- The side plate of a camera head that carries one tilt bearing and the tilt's worm drive.
- Datum: the tilt axis on the plate's inner face; y to the rear, z up, mm.
- Body behind it: y −50 to 94, z −58 to 47, corners cut 8 below and 4 above. Its walls are 3 thick, and the joint must keep out rain.
- M3 threads in the body: y −30 and 72 at z −52.5; y −43.5 and 87.5 at z −40 and 37.
- Bearing 20 × 32 × 7, shaft seal 20 × 28 × 4.
- Worm wheel: its rim, 50 across, starts 9 inward.
- Worm bracket: M3 threads at y 69, z −12 and 27; a 4 dowel, 3 long, at y 26.5, z 17. It slides along y to set the mesh, and pushes up or down with 250 N.
- A camera housing swings 9 outward, by 90° either way; level, it spans y −73 to 75 and z −43.5 to 43.5. Its hub, 30 across on the tilt axis, comes to 6.5 outward.
- 150 a year.

Bearing seat, seal groove and drive mounting must agree with each other, so the plate is milled from 6061.

It is 6 mm thick, which leaves 3 mm to the swinging housing and 0.5 mm to its hub. That is too thin for the bearing, so a 38 mm boss stands 7 mm inward and ends 2 mm short of the wheel's rim. The bearing goes in from inside against a shoulder, and the seal from outside.

A groove, 2 mm wide and 1.1 mm deep, runs all round, 0.8 mm from the edge. It keeps an O-ring of 1.5 mm cord on the ends of the body's 3 mm walls. Six countersunk screws stay flush. They and the bracket's two pass through the plate inside the O-ring, so each needs a sealing patch under its head.

The bracket's two holes are 4 mm for M3, so it can slide. Its dowel runs in a slot 4.05 mm wide and takes the 250 N at about 21 MPa, instead of the screws. Counterbores put the screw heads on the outside, where the mesh can be reset. The level housing covers them; tilted to look straight down, it leaves them bare.

The model, in build123d:

```python
"""Drive cheek. The tilt axis meets its inner face at x = 44, y = 0, z = 879; x points outward.
BRACKET_SCREWS and GUIDE_AT are measured from the worm's axis, 30 behind the tilt axis: their x runs to the rear, their z up."""

from build123d import *

TILT_Z = 879
CLEARANCE = {2: 2.4, 3: 3.4, 4: 4.5, 5: 5.5, 6: 6.6, 8: 9}
PRESS = 0.02
BODY_X = 44
BODY_YS = (-50, 94)
BODY_ZS = (821, 926)
FLOOR_T = 10
BODY_CHAMFERS = (8, 4)
FLOOR_Z = BODY_ZS[0] + FLOOR_T
CHEEK_T, CHEEK_EDGE, CHEEK_BOSS, TILT_BEARING, TILT_SEAL = 6, 2, 38, (20, 32, 7), (20, 28, 4)  # 6804
CHEEK_GROOVE = (2, 1.1)
CHEEK_LIP = 0.8
CHEEK_CORD_R = 4
FLOOR_SCREWS = [(y, BODY_ZS[0] + 5.5) for y in (-30, 72)]
COVER_PORTS = [(y, z) for y in (BODY_YS[0] + 6.5, BODY_YS[1] - 6.5) for z in (FLOOR_Z + 8, BODY_ZS[1] - 10)]
MODULE = 0.8
TEETH = 60
WORM_D = 12
WORM_CENTRES = (MODULE * TEETH + WORM_D) / 2
BRACKET_SCREWS, BRACKET_HOLE = [(39, -12), (39, 27)], (4, 7, 3)  # x and z; hole, counterbore and its depth, in which the bracket slides to set the mesh
GUIDE_AT = (-3.5, 17)
GUIDE_SLOT = (4.05, 3.3)
GUIDE_TRAVEL = (-0.5, 2.5)
X, Y, Z = Vector(1, 0, 0), Vector(0, 1, 0), Vector(0, 0, 1)


def facing(origin, way, across=None):
    """A place whose z points that way."""
    return Plane(origin, x_dir=across, z_dir=way).location


def turned(profile):
    """A body of revolution about z from its (radius, z) outline."""
    with BuildPart() as part:
        with BuildSketch(Plane.XZ):
            Polygon(*profile, align=None)
        revolve(axis=Axis.Z)
    return part.part


def sleeve(bore, outside, low, high):
    return turned([(bore / 2, low), (outside / 2, low), (outside / 2, high), (bore / 2, high)])


def countersunk(m, depth):
    """For an ISO 10642 head, 2.24 d across."""
    return turned([(0, 0), (1.12 * m, 0), (CLEARANCE[m] / 2, CLEARANCE[m] / 2 - 1.12 * m), (CLEARANCE[m] / 2, -depth), (0, -depth)])


def cut(tool, *places):
    """Takes the tool out of the part being built, at each place."""
    with Locations(*places or [(0, 0, 0)]):
        add(tool, mode=Mode.SUBTRACT)


TILT_DRIVE_AT = facing((BODY_X, WORM_CENTRES, TILT_Z), Z, Y)


def bracket_screw_places(drive, depth):
    """On the two screws of a worm bracket, that deep in the wall that carries it."""
    return [drive * facing((x, -depth, z), -Y) for x, z in BRACKET_SCREWS]


def bracket_hole(wall):
    hole, bore, sink = BRACKET_HOLE
    return turned([(0, 0), (bore / 2, 0), (bore / 2, -sink), (hole / 2, -sink), (hole / 2, -wall), (0, -wall)])


def guide_place(drive):
    """The middle of the slot in which a bracket's dowel runs, on the face of the wall."""
    return drive * facing((GUIDE_AT[0] + sum(GUIDE_TRAVEL) / 2, 0, GUIDE_AT[1]), Y, X)


def guide_slot():
    """Keeps the bracket square while it slides, and takes the worm's thrust off the screws."""
    with BuildPart() as part:
        with BuildSketch():
            SlotCenterToCenter(GUIDE_TRAVEL[1] - GUIDE_TRAVEL[0], GUIDE_SLOT[0])
        extrude(amount=-GUIDE_SLOT[1])
    return part.part


def body_outline(low):
    """The body seen from the side, from the height low to its top."""
    (front, back), top, edge = BODY_YS, BODY_ZS[1], BODY_CHAMFERS[1]
    return [(back, low), (back, top - edge), (back - edge, top), (front + edge, top), (front, top - edge), (front, low)]


def cheek_screw_places(side):
    return [facing((side * (BODY_X + CHEEK_T), y, z), side * X) for y, z in FLOOR_SCREWS + COVER_PORTS]


def cheek_outline():
    low, edge = BODY_ZS[0], BODY_CHAMFERS[0]
    return [*body_outline(low + edge), (BODY_YS[0] + edge, low), (BODY_YS[1] - edge, low)]


def cord_line():
    """The middle of a cheek's O-ring, which bears on the ends of the cover and the floor."""
    with BuildSketch() as line:
        Polygon(*cheek_outline(), align=None)
        offset(amount=-CHEEK_LIP - CHEEK_GROOVE[0] / 2, kind=Kind.INTERSECTION)
        fillet(line.vertices(), CHEEK_CORD_R)
    return line.wire()


def cheek(side):
    """A side plate of the body, with the seats of a tilt bearing and its seal, and a groove for an O-ring all round its inner face."""
    outer, inner = (cord_line().offset_2d(way * CHEEK_GROOVE[0] / 2) for way in (1, -1))
    inside = facing((side * BODY_X, 0, TILT_Z), side * X)
    bore, seat, width = (TILT_BEARING[1] - PRESS) / 2, TILT_SEAL[1] / 2, TILT_BEARING[2]
    with BuildPart() as part:
        with BuildSketch(Plane.YZ.offset(side * BODY_X)):
            Polygon(*cheek_outline(), align=None)
        extrude(amount=side * CHEEK_T)
        chamfer(part.faces().sort_by(Axis.X)[0 if side < 0 else -1].edges(), CHEEK_EDGE)
        extrude(Plane.YZ.offset(side * BODY_X) * Face(outer, [inner]), amount=CHEEK_GROOVE[1], dir=side * X, mode=Mode.SUBTRACT)
        add(inside * sleeve(0, CHEEK_BOSS, -width, 0))
        cut(turned([(0, -width), (bore + 0.4, -width), (bore, 0.4 - width), (bore, 0), (seat, 0), (seat, CHEEK_T - 0.4), (seat + 0.4, CHEEK_T), (0, CHEEK_T)]), inside)
        cut(countersunk(3, CHEEK_T), *cheek_screw_places(side))
    return part.part


with BuildPart() as part:
    add(cheek(1))
    cut(bracket_hole(CHEEK_T), *bracket_screw_places(TILT_DRIVE_AT, CHEEK_T))
    cut(guide_slot(), guide_place(TILT_DRIVE_AT))

result = part.part
```
